- A steel tube in a film carriage rocks through 30° on a fixed upright axle, to even out the film's pull. This part carries the tube at each end. Datum: the tube's end face.
- Tube: 20 mm outside, reamed to 16.5 for a depth of 17.
- Axle: steel, ground to 9.96 mm.
- The tube stands between two fixed steel plates and is 6.6 mm shorter than the gap between them. Its lower end rests and turns on the lower plate.
- Load: up to 300 N across the upper end; the tube's own weight below.
- It must run dry: grease would soil the film.
- 600 a year.

For slow rocking through 30°, a plain bearing is enough. Acetal slides on steel without grease, and the piece is turned, drilled and parted off from rod in one go.

The spigot is 16.6 mm, a press fit of 0.1 mm in the tube, and 15 long, so it never reaches the end of the 17 mm seat. The bore is 10.2 mm, which leaves room for it to close a little when pressed in. It runs the full 18 mm: 300 N over 10 x 18 mm is 1.7 N/mm², light for this plastic.

A flange, 20 mm across and 3 thick, keeps the steel tube off the steel plate and takes its weight. With 0.6 mm of play left in all, the plugs can't work out even if the press fit relaxes.

CAD program (CadQuery, mm):

```python
"""Idler plug. z = 0 is the flange's outer face, against the plate; the tube's end face lies at z = 3, and the spigot runs from there toward +z."""

import cadquery as cq

DANCER_TUBE = 20
PLUG_FLANGE = 3
PLUG_SEAT = 16.5

result = (
    cq.Workplane("XY")
    .circle(DANCER_TUBE / 2)
    .extrude(PLUG_FLANGE)
    .faces("<Z")
    .edges()
    .chamfer(0.3)
    .faces(">Z")
    .workplane()
    .circle(PLUG_SEAT / 2 + 0.05)
    .extrude(18 - PLUG_FLANGE)
    .faces(">Z")
    .edges()
    .chamfer(0.8)
    .faces(">Z")
    .workplane()
    .hole(2 * 5.1)
)
```
